At each front wheel, a part on the fork's outer face carries the distance sensor and the outer end of the motor's cover. One vehicle has a left and a right one; 40 a year in all.

Positions are (across, up) from the axle, in mm.
- Fork: four M6 on a 68 circle at 45°, two 6 mm dowels at (0, ±34). The part keeps a 52 mm bearing in; a 42 mm hub turns through it.
- Sensor: M3 at (±11, 43).
- Hub cover: slips round the part with 49.2 inside radius, M4 screws from both sides at axle height.
- Crossbar: M6 at (154.5, 336.7) and (194.5, 336.7). It pushes with up to 142 N along the axle.
- Motor cover: M4 studs at (120, 125) and (229, 125). Its inside runs from 106 to 243 across and from its lower edge at 111 up to 343.
- A 5 mm sensor lead crosses the part at (179, 308).

Spray and stones reach it.

One shape should serve both sides, turned over. So every hole passes right through, and the two M4 threads for the hub cover lie at mid-thickness in the edges.

The plate is laser-cut from 9.53 mm 6061-T6, which leaves 2.8 mm on each side of those threads. A 98 mm disc surrounds the axle and fits inside the hub cover. Its 46 mm bore overlaps the bearing by 3 mm and clears the hub by 2.

From the disc the plate narrows to a neck of 38 mm, which passes under the motor cover's edge, and then widens into a frame with an 81 x 176 mm window. The sensor lead passes through it, and it saves about 0.36 kg. Two uprights of 25 mm remain. The crossbar's push bends them at the window's foot with 142 x 0.2 = 28 N m. Their section modulus is 757 mm³ together, so the stress is 37 MPa. The neck bears more: the push bends it with 142 x 0.193 = 27 N m and twists it with 142 x 0.159 = 23 N m. That makes 48 MPa of bending and 23 MPa of shear, together 63 MPa, about a quarter of the alloy's yield strength.

The slip fit on the dowels has only 0.02 mm of play, less than laser-cut holes can be placed to. So the plate is centred on the axle and its dowel holes are reamed through into the fork; the plate's are then opened to 6.03 mm. The edges are broken by 0.3 mm and the plate anodised.

The model, in CadQuery:

```python
"""Odometer arm."""

import math
import cadquery as cq

P10 = 9.53
P13 = 12.7
EDGE_BREAK, RELIEF_L = 0.3, 10  # on cut edges that a hand meets; it isn't drawn on edges up to 10 long, such as the 5 mm corners, nor on round holes
M4_PITCH = 0.7
DOWEL_SLIP = 6.03
TYRE_D = 410
AXLE_Z = TYRE_D / 2
BEARING_D = 52
ARM_PCD = 68
BOX_V0 = 106
BOX_V1 = 243
BOX_TOP = 548
BOX_FOOT = 316
BOX_POSTS = [(v, BOX_FOOT + 14 - AXLE_Z) for v in (BOX_V0 + 14, BOX_V1 - 14)]
ODOMETER_COVER_R = 52
SIDES = (-1, 1)


def break_runs(sheet, size, shortest=RELIEF_L):
    """Chamfers the cut edges on both sides of a flat sheet: each chamfer ends with its straight or its arc."""
    solid = sheet.val()
    wedges = []
    for face in sheet.faces("<Z or >Z").vals():
        up = face.normalAt()
        for edge in face.Edges():
            if edge.IsClosed() or edge.Length() <= shortest:
                continue
            middle = edge.positionAt(0.5)
            wall = next(f for f in edge.ancestors(solid, "Face").Faces() if not f.isSame(face))
            out = wall.normalAt(middle).normalized()
            section = cq.Wire.makePolygon(
                [middle + (up * a + out * b) * size for a, b in ((1, 1), (1, -2), (-2, 1))],
                close=True,
            )
            if edge.geomType() == "LINE":
                start, end = edge.startPoint(), edge.endPoint()
                wedges.append(cq.Solid.extrudeLinear(section.translate(start - middle), [], end - start))
            else:
                centre = edge.arcCenter()
                above = centre + cq.Vector(0, 0, 1)
                angle = math.degrees(edge.Length() / edge.radius())
                section = section.rotate(centre, above, -angle / 2)
                wedges.append(cq.Solid.revolve(section, [], angle, centre, above))
    return cq.Workplane(obj=solid.cut(*wedges).clean())


tie_screws = [((BOX_V0 + BOX_V1) / 2 + side * 20, BOX_TOP - P13 / 2 - AXLE_Z) for side in SIDES]

radius = ODOMETER_COVER_R - 3
foot, top = BOX_FOOT - AXLE_Z, BOX_TOP - AXLE_Z - 0.5

plate = (
    cq.Workplane("XY")
    .polyline([
        (-30, 14), (radius - 2, 14), (170, foot - 2), (BOX_V1 - 3, foot), (BOX_V1 - 3, top),
        (BOX_V0 + 3, top), (BOX_V0 + 3, foot - 3), (40, 90), (-30, 60),
    ])
    .close()
    .extrude(P10)
    .edges("|Z")
    .fillet(5)
)
window = (
    cq.Workplane("XY")
    .moveTo((BOX_V0 + BOX_V1) / 2, (foot + 25 + top - 30) / 2)
    .rect(BOX_V1 - BOX_V0 - 56, top - foot - 55)
    .extrude(P10)
    .edges("|Z")
    .fillet(15)
)

arm = (
    cq.Workplane("XY")
    .circle(radius)
    .extrude(P10)
    .union(plate)
    .cut(window)
    .cut(cq.Workplane("XY").circle((BEARING_D - 6) / 2).extrude(P10))
    .cut(cq.Workplane("XY").polarArray(ARM_PCD / 2, 45, 360, 4).circle(7 / 2).extrude(P10))
    .cut(cq.Workplane("XY").pushPoints(tie_screws).circle(7 / 2).extrude(P10))
    .cut(cq.Workplane("XY").polarArray(ARM_PCD / 2, 90, 360, 2).circle(DOWEL_SLIP / 2).extrude(P10))
    .cut(cq.Workplane("XY").pushPoints(BOX_POSTS).circle(4 / 2).extrude(P10))
    .cut(cq.Workplane("XY").pushPoints([(-11, 43), (11, 43)]).circle(3 / 2).extrude(P10))
)

# Blind M4 threads, with the tap drill 4 pitches deeper
for side in SIDES:
    rim = cq.Workplane("YZ", origin=(side * radius, 0, P10 / 2))
    arm = arm.cut(rim.circle(4 / 2).extrude(-side * 9))
    arm = arm.cut(rim.circle(3.3 / 2).extrude(-side * (9 + 4 * M4_PITCH)))

result = break_runs(arm, EDGE_BREAK)
```
